- Carries the ball-screw nut and the lift motor's posts over a belt pulley in a robot arm.
- Datum: screw axis and the top of a tray; x points to the rear.
- Tray: an island 28 mm wide from x = 38 to 91, inside the belt's loop. M4 threads at x = 48 and 81, y = ±9; 4 mm dowels at x = 44 and 85.
- Nut: 48 mm body, 15 mm long under a 64 mm flange that seats at 14 mm height; six M4 on 56 mm. The screw itself must centre it.
- Posts: M4 at x = 65 and 85, y = ±30, at the same height.
- The slack belt, 3.4 mm thick, must lift out past this part. The tray's wall stands 35.7 mm from the axis in front and 38.7 mm to either side.
- Loads: 315 N along the screw; 500 N forward from two tensioning screws on the rear end, at 10 mm height.
- 200 a year, indoors.

The belt must come out without disturbing the screw, so the bracket can stand only on the island inside the loop. That makes it a deck on one foot, milled in one piece from 6061 and anodised.

The deck is 8 mm thick. Its nose has a 32 mm radius and its rear is 70 mm wide, which leaves 3.7 mm to the tray's wall for the 3.4 mm belt. The nut overhangs the foot by 38 mm. Even if only the foot's 28 mm width carried the 315 N, the deck would see 315 × 38 / (28 × 8² / 6) = 40 MPa. A full-speed hit on the lift's upper stop loads it harder and needs a test.

The nut's bore is 48.3 mm, so the nut floats until the screw has centred it; then its flange is tightened. One dowel sits in a reamed hole. The other sits in a slot that points at the first and takes up the scatter in their distance. The flat rear end is the stop for the tensioning screws.

The model, in CadQuery:

```python
"""Nut bracket. z = 0 is the tray's underside, 41 mm below the tray's top, from which the brief measures heights."""

import math
import cadquery as cq


def both(*places):
    """Each place and its mirror image across the arm's middle plane."""
    return [(x, side * y) for x, y in places for side in (1, -1)]


def shifted(places, x):
    return [(a + x, b) for a, b in places]


CLEAR = {3: 3.4, 4: 4.5, 5: 5.5, 6: 6.6, 8: 9.0}
LEAD_IN = 0.5
DOWEL_SLOT, DOWEL_DEPTH = (1, 4.02), 7  # the slot's travel and width, for a dowel ISO 2338 4 m6
LIFT_X = 75  # the lift motor's axis, midway between the posts
LIP = 41
NUT_D = 48
NUT_FLANGE = 64
NUT_PCD = 56
FOOT_FRONT, DECK_END, FOOT_W, DECK_LOW, DECK_TOP = 38, 91, 28, 47, 55
DECK_NOSE = NUT_FLANGE / 2
DECK_W = 70
DECK_R = 4
DECK_SCREWS, DECK_DOWELS = both((48, 9), (81, 9)), [(44, 0), (85, 0)]
PLATE_SLOTS = both((-10, 30), (10, 30))
DECK_BORE = NUT_D + 0.3  # the nut floats in it: the screw centres it before its flange is tightened


def deck_foot():
    return (
        cq.Workplane("XY", origin=((FOOT_FRONT + DECK_END) / 2, 0, LIP))
        .rect(DECK_END - FOOT_FRONT, FOOT_W)
        .extrude(DECK_LOW - LIP)
        .edges("|Z")
        .fillet(4)
    )


def deck_plan():
    """The outline of a string drawn round the nose and the two rear corners."""
    x, y = DECK_END - DECK_R, DECK_W / 2 - DECK_R
    # direction of the normal to the straight side at +y
    t = math.atan2(y, x) + math.acos((DECK_NOSE - DECK_R) / math.hypot(x, y))
    nose = (DECK_NOSE * math.cos(t), DECK_NOSE * math.sin(t))
    corner = (x + DECK_R * math.cos(t), y + DECK_R * math.sin(t))
    middle = (x + DECK_R * math.cos(t / 2), y + DECK_R * math.sin(t / 2))
    return (
        cq.Workplane("XY", origin=(0, 0, DECK_LOW))
        .moveTo(*nose)
        .threePointArc((-DECK_NOSE, 0), (nose[0], -nose[1]))
        .lineTo(corner[0], -corner[1])
        .threePointArc((middle[0], -middle[1]), (DECK_END, -y))
        .lineTo(DECK_END, y)
        .threePointArc(middle, corner)
        .close()
    )


deck = deck_plan().extrude(DECK_TOP - DECK_LOW).union(deck_foot())

# the nut's bore and its lead-in
deck = (
    deck.faces(">Z")
    .workplane(origin=(0, 0, DECK_TOP))
    .hole(DECK_BORE)
    .edges(cq.selectors.NearestToPointSelector((0, 0, DECK_TOP)))
    .chamfer(LEAD_IN)
)

# tapped holes for the nut and the plate, clearance holes for the deck's screws
deck = (
    deck.faces(">Z")
    .workplane(origin=(0, 0, DECK_TOP))
    .polarArray(NUT_PCD / 2, 0, 360, 6)
    .hole(4)
    .faces(">Z")
    .workplane(origin=(0, 0, DECK_TOP))
    .pushPoints(shifted(PLATE_SLOTS, LIFT_X))
    .hole(4)
    .faces(">Z")
    .workplane(origin=(0, 0, DECK_TOP))
    .pushPoints(DECK_SCREWS)
    .hole(CLEAR[4])
)

# a reamed hole and a slot for the dowels, from below
underside = cq.Workplane("XY", origin=(0, 0, LIP))
dowel_hole = underside.pushPoints(DECK_DOWELS[:1]).circle(4 / 2).extrude(DOWEL_DEPTH)
dowel_slot = (
    underside.pushPoints(DECK_DOWELS[1:])
    .slot2D(sum(DOWEL_SLOT), DOWEL_SLOT[1])
    .extrude(DOWEL_DEPTH)
)

result = deck.cut(dowel_hole).cut(dowel_slot)
```
